An empty port in a patch panel must stay closed against dust, and open when a plug's nose or a fingertip lifts the cover. Measured from the pivot axis, the port's wall lies 2.4 mm behind, and the area to cover is 14.8 mm wide, from 3.7 to 21.6 mm below. The pivot runs in bores of 2 mm with 1.6 mm throats open to the front, in dividers 2.8 mm wide at 17.6 mm pitch. Below the dividers, from 2 mm under the axis, neighbouring covers share one open recess, whose floor lies 22.7 mm below the axis and ends 0.7 mm ahead of it. A torsion spring, 2.6 mm over its coils and 3 mm long, sits round the pivot at the left, seen from the rear, and closes the cover with 0.3 to 1.6 N·mm. A label window's face, 1.6 mm ahead of the axis and above it, is where the cover may come to rest, past 90 degrees. It may stand 4 mm ahead of the axis when closed. Quantity: 720,000 a year.

At this quantity the cover, pivot, lip and stop should be one moulding. Clear polycarbonate is tough enough for pins that are snapped in, and shows whether a jack is fitted behind.

The flap is 15.6 mm wide and 1.1 mm thick, and runs from 2.6 to 22.3 mm below the axis. It laps the opening by 0.4 mm at each side, 1.1 mm above and 0.7 mm below. It can be wider than the port because it hangs below the dividers.

The pins are 1.8 mm in diameter and 17.2 mm over their ends, which leaves 0.4 mm between neighbours. They snap through the 1.6 mm throats. A barrel about 11 mm long joins them to the flap and leaves the left end free for the spring.

A hooked lip, 6 mm wide, stands 4 mm ahead of the axis for a fingertip or plug. A small block 5.5 mm from the axis lands on the label window at 150 degrees. The mould parts along the middle of the pins.

The part in OpenSCAD (millimetres):

```openscad
// Shutter. About its pivot, which lies along x

$fn = 96;
eps = 0.01;

PLAY = 0.2;
STEEL = 1.2;
PORT_W = 14.8;
DRAFT = 0.5;
BEZEL_T = 2;
FACE_Y = STEEL + BEZEL_T;
PROUD_Y = 5.5;  // the lip ends here; like all the _Y sizes, it counts from the panel's mounting face
WALL_Y = [-2, -0.9];  // the jack's nose, 9.75 long, stands in this wall
PIVOT_Y = 1.5;
PIVOT_D = 1.8;
PIVOT_L = 17.2;
BARREL_R = 1.2;
FLAP_W = 15.6;
FLAP_L = 22.3;
FLAP_T = 1.1;
FLAP_NECK = 2.6;
FLAP_SWING = 150;
FLAP_R = 0.5;
LIP_W = 6;
LIP_HOOK = 1.5;
LIP_R = 0.8;
STOP_AT = 5.5;
PAD_Y = WALL_Y[1] + FLAP_T;
WIRE = 0.25;
COILS = 10;
COIL_PITCH = 0.27;
COIL_L = COILS * COIL_PITCH;
COIL_X = -6.9;
LABEL_T = 0.3;
COVER_T = 0.5;
LABEL_Y = FACE_Y - LABEL_T - COVER_T - 0.1;

back = WALL_Y[1] - PIVOT_Y;
front = PAD_Y - PIVOT_Y;
r = BARREL_R;
proud = PROUD_Y - PIVOT_Y;
left = COIL_X + COIL_L + WIRE + 0.1;
right = PORT_W / 2 - PLAY;
stop = (LABEL_Y + LABEL_T + COVER_T - PIVOT_Y - STOP_AT * sin(FLAP_SWING)) / cos(FLAP_SWING);

// Extrudes a y-z profile along x
module along_x(length, center = false) {
    rotate([90, 0, 90])
        linear_extrude(length, center = center)
            children();
}

module flap() {
    translate([0, front, 0])
        rotate([90, 0, 0])
            linear_extrude(front - back)
                hull() {
                    translate([-FLAP_W / 2, FLAP_R - FLAP_L])
                        square([FLAP_W, FLAP_L - FLAP_NECK - FLAP_R]);
                    for (side = [-1, 1])
                        translate([side * (FLAP_W / 2 - FLAP_R), FLAP_R - FLAP_L])
                            circle(FLAP_R);
                }
}

module barrel() {
    translate([left, 0, 0])
        along_x(right - left)
            polygon([
                [back, -FLAP_NECK - eps],
                [front, -FLAP_NECK - eps],
                [front, -r],
                for (a = [-90 : 360 / $fn : 180]) r * [cos(a), sin(a)],
                [back, 0]
            ]);
}

module pivot() {
    rotate([0, 90, 0])
        cylinder(d = PIVOT_D, h = PIVOT_L, center = true);
}

// wide open, this lands on the label cover
module stopper() {
    translate([-LIP_W / 2, front - eps, -STOP_AT - FLAP_T])
        cube([LIP_W, stop - front + eps, FLAP_T]);
}

// A fingertip or the plug's nose draws the flap open by this hooked lip
hook = proud - FLAP_T;
under = -FLAP_L - 0.1;
slope = atan((-FLAP_L - under) / (proud - front));  // of the lip's top
round_at = [proud - LIP_R, under + FLAP_T + LIP_R * tan(slope) - LIP_R / cos(slope)];
round_steps = $fn / 4;

// its flanks narrow toward the front, as a mould wants
tip = LIP_W / 2 - (proud - front) * tan(DRAFT);

module lip() {
    intersection() {
        along_x(LIP_W + 2, center = true)
            polygon([
                [front - eps, -FLAP_L],
                [front, -FLAP_L],
                [hook, under],
                [hook, under - LIP_HOOK],
                [proud, under - LIP_HOOK],
                for (i = [0 : round_steps])
                    let (a = (90 - slope) * i / round_steps)
                        round_at + LIP_R * [cos(a), sin(a)],
                [front, FLAP_T - FLAP_L],
                [front - eps, FLAP_T - FLAP_L]
            ]);
        translate([0, 0, -2 * FLAP_L])
            linear_extrude(2 * FLAP_L)
                polygon([
                    [-LIP_W / 2, front - eps],
                    [LIP_W / 2, front - eps],
                    [LIP_W / 2, front],
                    [tip, proud],
                    [-tip, proud],
                    [-LIP_W / 2, front]
                ]);
    }
}

union() {
    flap();
    barrel();
    pivot();
    stopper();
    lip();
}
```
